Each battery box of a toy needs two of these, 200,000 a year. They join the ends of a row of AA cells to the supply leads. One touches a cell's plus; on the other a coil spring, 5.5 mm across, is soldered. Heights are from the cell's axis.

- The plate slides up from below into a slot 11.0 mm wide and 0.4 mm deep, in front of a solid end wall.
- The box's roof lies from 7.5 to 9.0 mm. It has an opening 1.5 mm wide at each end of the slot and one 4.0 mm wide in the middle.
- The door closes the slot at -7.5 mm.
- A 26 AWG lead is soldered on above the roof, where there is room up to 20 mm.
- The cell presses with about 5.6 N; the current is up to 1.1 A.
- It must stay in when the cells are changed, without extra pieces, and resist tarnish.

Everything can be cut from flat 0.4 mm strip, so one blanking tool does the job with no bends. The end wall takes the cell's 5.6 N; the plate only has to conduct and stay in.

A narrow arm along each edge does the holding. Each is 0.6 mm wide and 10 mm long up to a square barb, which rises through the roof's end opening and snaps over it with 0.2 mm to spare. The barb has to spring in by 0.45 mm, and a 0.8 mm slit gives it the room. The stress is 3 x 206,000 x 0.45 x 0.6/(2 x 10²) = 830 MPa. That calls for spring steel; soft strip would stay bent.

The body is 10.8 mm wide. A tag, 3.6 mm wide, goes through the middle opening and stands 4.5 mm above the roof, with a 1.2 mm hole to hook the lead in before soldering. Nickel plating keeps the contact clean and takes solder.

The part in build123d (millimetres):

```python
"""End contact."""

from build123d import *

THIN = 1.5  # small shells and inner pieces
GAP = 0.2  # between pieces that only lie side by side
PLAY = 0.1  # end play of what turns or slides
BELLY = 4  # above the floor
CELL_PITCH = 14.8
CELL_Z = 13
BOX_TOP = 20.5
CONTACT_T = 0.4
CONTACT_R = 5.5
CONTACT_ARM, CONTACT_ARM_L, CONTACT_SLIT, CONTACT_BARB = 0.6, 10, 0.8, 0.55
CONTACT_TAG_W, CONTACT_TAG_H, CONTACT_TAG_HOLE = 3.6, 6, 1.2
DOOR_TOP = BELLY + THIN
CUT = Mode.SUBTRACT


def contact(cells):
    """A contact plate in the flat: X along the row of cells, Y up, from its middle. A sprung arm on each edge hooks over the cell box's roof."""
    low, high = DOOR_TOP + PLAY - CELL_Z, BOX_TOP - CELL_Z
    edge, catch = (cells - 1) * CELL_PITCH / 2 + CONTACT_R - PLAY, high + THIN + GAP
    arm, slit, root, tip = edge - CONTACT_ARM, edge - CONTACT_ARM - CONTACT_SLIT, catch - CONTACT_ARM_L, catch + 2
    half = [(edge, low, 0.5), (edge, catch, 0.1), (edge + CONTACT_BARB, catch, 0.1), (edge, tip, 0.2), (arm, tip, 0.2), (arm, root, 0.3), (slit, root, 0.3), (slit, high, 0.5)]
    if cells == 1:  # the solder tag
        half += [(CONTACT_TAG_W / 2, high, 0.3), (CONTACT_TAG_W / 2, high + CONTACT_TAG_H, 1)]
    return half + [(-x, y, radius) for x, y, radius in half[::-1]]


CONTACT_HOLE_AT = (0, BOX_TOP - CELL_Z + CONTACT_TAG_H - CONTACT_TAG_W / 2)
cells = 1

with BuildPart() as plate:
    with BuildSketch() as blank:
        Polygon(*[corner[:2] for corner in contact(cells)], align=None)
        for x, y, radius in contact(cells):
            fillet(blank.vertices().sort_by_distance((x, y))[0], radius)
        if cells == 1:
            with Locations(CONTACT_HOLE_AT):
                Circle(CONTACT_TAG_HOLE / 2, mode=CUT)
    extrude(amount=CONTACT_T)

result = plate.part
```
